Leads rise from inside a servo motor into each of its two connectors through a drilled hole. This piece keeps them from chafing on the hole's edges while the motor shakes.

- Hole: 15 mm across, through an aluminium wall 5 to 5.5 mm thick. Datum: the wall's outer face.
- Above it: a connector base, flat on the outer face, with a 19 mm bore on the same axis.
- Fullest bundle: four leads of 2.8 mm and two of 1.5 mm, threaded through with their crimped contacts on.
- Both edges of the hole must be covered.
- Temperature: about 110 °C, for years.
- Quantity: 6,000 a year.

Insulation wears where it rubs on a hard edge, so I line the hole with rubber. FKM stays elastic at 110 °C, and the shape presses simply in a mould parted under its flange.

The wall is only 0.8 mm, which leaves a 13.4 mm bore for the leads and their contacts. The sleeve goes 6 mm down, so it stands out at least half a millimetre below the wall and covers the inner edge too.

On top, a flange 18 mm across and 1 mm thick covers the outer edge. It lies inside the connector's 19 mm bore, so the connector still seats on metal. The upper mouth of the bore is rounded by 0.6 mm, where the leads lean over when the connector is swivelled. Their sharper bend, out of the motor and into the hole, is at the sleeve's lower end; the rim there is square, but of soft rubber. The bush is bonded in, because such a thin sleeve would otherwise be pulled out with the leads.

The part in CadQuery (millimetres):

```python
"""Port bush."""

import cadquery as cq

BUSH_WALL = 0.8
PORT_D = 15
PORT_DEPTH = 7

bore, outside, length = PORT_D / 2 - BUSH_WALL, PORT_D / 2, PORT_DEPTH - 1
bush = (
    cq.Workplane("XZ")
    .moveTo(bore, -length)
    .lineTo(bore, 1 - 0.6)
    .tangentArcPoint((bore + 0.6, 1), relative=False)
    .lineTo(outside + 1.5, 1)
    .lineTo(outside + 1.5, 0)
    .lineTo(outside, 0)
    .lineTo(outside, -length)
    .close()
    .revolve(360, (0, 0), (0, 1))
)

result = bush
```
